The beam of a small cantilever arm, 100 a year. Take x from its middle, y back from a wall that it passes, z from its underside.

It lies on a carriage from y 10 to 134, in a seat 50.2 wide, with M4 threads at x ±16, y 14.5 and 124. A guide rail 190 long is carried inside on the left: its back at x -22.2, its middle at z 16, from y -172.5 to 17.5, M4 threads every 20 from 5 in. A belt runs inside from a motor pulley at y 70, which shifts 3 for tension, to an idler at y -178. The motor hangs under the carriage; its pulley, 16 across, and its four M3 screw heads, 5.5 across in a square of 31, reach up into the beam's floor. Blocks stand inside at y -191, 24 and 103, each on two M3 at x ±14.5. A foot 6.8 wide hangs out below at x 14.5 and travels from y -174 to -16. A thin cover, slotted along its top, fits closely over the outside; three M3 screws hold it by threads in the walls at z 7, on the left at y -178 and -18, on the right at y -6. The worst load is 15 N upward at y -168, x 36.

A stock U-section of 50 x 25 x 3 holds rail, belt and blocks and leaves the top open for assembly. It is sawn to 326 and milled, then anodised. Stock of this width can come 0.3 over, too wide for seat and cover, so its outsides are skimmed to 50 where they are over.

The load stands 178 in front of the carriage, so the moment is 2.7 N m and the stress about 3 MPa. Bending gives 0.03 mm. Twist matters more in an open section: 15 N at 36 off the middle lifts the load point by about 0.2 mm.

An extruded wall isn't true enough for a preloaded rail. The left wall is therefore skimmed by 0.2 above z 11, which makes a straight seat with a ledge under it. Nine countersunk M4 holes hold the rail from outside; their heads are sunk flush in the wall, 2.8 thick there, so the cover passes them. The block screws are sunk into the floor likewise.

The foot gets a slot 8 wide from y -181 to -9. Elongated holes at the motor clear its pulley and screw heads as it shifts.

CAD program (CadQuery, mm):

```python
"""Arm channel."""

import cadquery as cq

DOWN = (0, 0, -1)
RIGHT = (1, 0, 0)
LEFT = (-1, 0, 0)
SIDES = (-1, 1)
CLEAR = {2: 2.4, 2.5: 2.9, 3: 3.4, 4: 4.5}
MOTOR_HOLES = 31
TENSION = 3
CHANNEL_SCREWS = [(s * 16, y) for s in SIDES for y in (14.5, 124)]
ARM_FRONT = -196
ARM_COVER_SCREW_Y, ARM_COVER_SCREW_Z = ((-178, -18), (-6,)), 7  # on the left, and on the right behind the guide foot's way
CHANNEL_W, CHANNEL_H, CHANNEL_T, CHANNEL_END = 50, 25, 3, 130
GUIDE_X = 14.5
ROOT_Y = 19
ROD_BLOCK_Y = 99
BLOCK_SCREWS = [(s * GUIDE_X, y) for y in (ARM_FRONT + 5, ROOT_Y + 5, ROD_BLOCK_Y + 4) for s in SIDES]
Y_MOTOR_Y = 70
Y_IDLER_Y = -178
Y_RAIL_X, Y_RAIL_Y, Y_RAIL_Z, Y_RAIL_LEDGE = -22.2, (-172.5, 17.5), 16, 11  # MGN9, on a seat milled in the channel's left wall
FOOT_SLOT = (8, -181, -9)
TRACK_PITCH = 20
TRACK_END = 5

Y_RAIL_L = round(Y_RAIL_Y[1] - Y_RAIL_Y[0])
Y_RAIL_HOLES = [(Y_RAIL_Y[0] + s, 0) for s in range(TRACK_END, Y_RAIL_L - TRACK_PITCH, TRACK_PITCH)]  # those before the wall


def face(x, z, x_dir, way):
    """A workplane on a face that looks along way."""
    return cq.Workplane(cq.Plane(origin=(x, 0, z), xDir=x_dir, normal=way))


half = CHANNEL_W / 2
inner = half - CHANNEL_T

# The channel's section, with the rail's seat in the left wall
channel = (
    cq.Workplane("XZ", origin=(0, CHANNEL_END, 0))
    .polyline([
        (-half, 0),
        (half, 0),
        (half, CHANNEL_H),
        (inner, CHANNEL_H),
        (inner, CHANNEL_T),
        (-inner, CHANNEL_T),
        (-inner, Y_RAIL_LEDGE),
        (Y_RAIL_X, Y_RAIL_LEDGE),
        (Y_RAIL_X, CHANNEL_H),
        (-half, CHANNEL_H),
    ])
    .close()
    .extrude(CHANNEL_END - ARM_FRONT)
)

# Openings in the floor; the motor's are slotted, and clear its pulley and screw heads as it slides to tension its belt
foot_w, foot_y0, foot_y1 = FOOT_SLOT
channel = (
    channel.copyWorkplane(cq.Workplane("XY"))
    .pushPoints([(GUIDE_X, (foot_y0 + foot_y1) / 2)])
    .slot2D(foot_y1 - foot_y0, foot_w, 90)
    .pushPoints(CHANNEL_SCREWS)
    .circle(CLEAR[4] / 2)
    .pushPoints([(0, Y_IDLER_Y)])
    .circle(3.2 / 2)
    .pushPoints([(0, Y_MOTOR_Y)])
    .slot2D(TENSION + 19, 19, 90)
    .pushPoints([(s * MOTOR_HOLES / 2, Y_MOTOR_Y + t * MOTOR_HOLES / 2) for s in SIDES for t in SIDES])
    .slot2D(TENSION + 6.5, 6.5, 90)
    .cutThruAll()
)

# Holes for ISO 10642 screws
channel = (
    channel.copyWorkplane(face(0, 0, (1, 0, 0), DOWN))
    .pushPoints([(x, -y) for x, y in BLOCK_SCREWS])
    .cskHole(CLEAR[3], 2.24 * 3, 90, CHANNEL_T)
    .copyWorkplane(face(-half, Y_RAIL_Z, (0, 1, 0), LEFT))
    .pushPoints(Y_RAIL_HOLES)
    .cskHole(CLEAR[4], 2.24 * 4, 90, CHANNEL_T)
)

# M3 threads for the cover. The slot in its top parts it in two halves, so each side of the arm has its screws.
for s, way, row in zip(SIDES, (LEFT, RIGHT), ARM_COVER_SCREW_Y):
    channel = (
        channel.copyWorkplane(face(s * half, ARM_COVER_SCREW_Z, (0, 1, 0), way))
        .pushPoints([(y, 0) for y in row])
        .hole(3, CHANNEL_T)
    )

result = channel
```
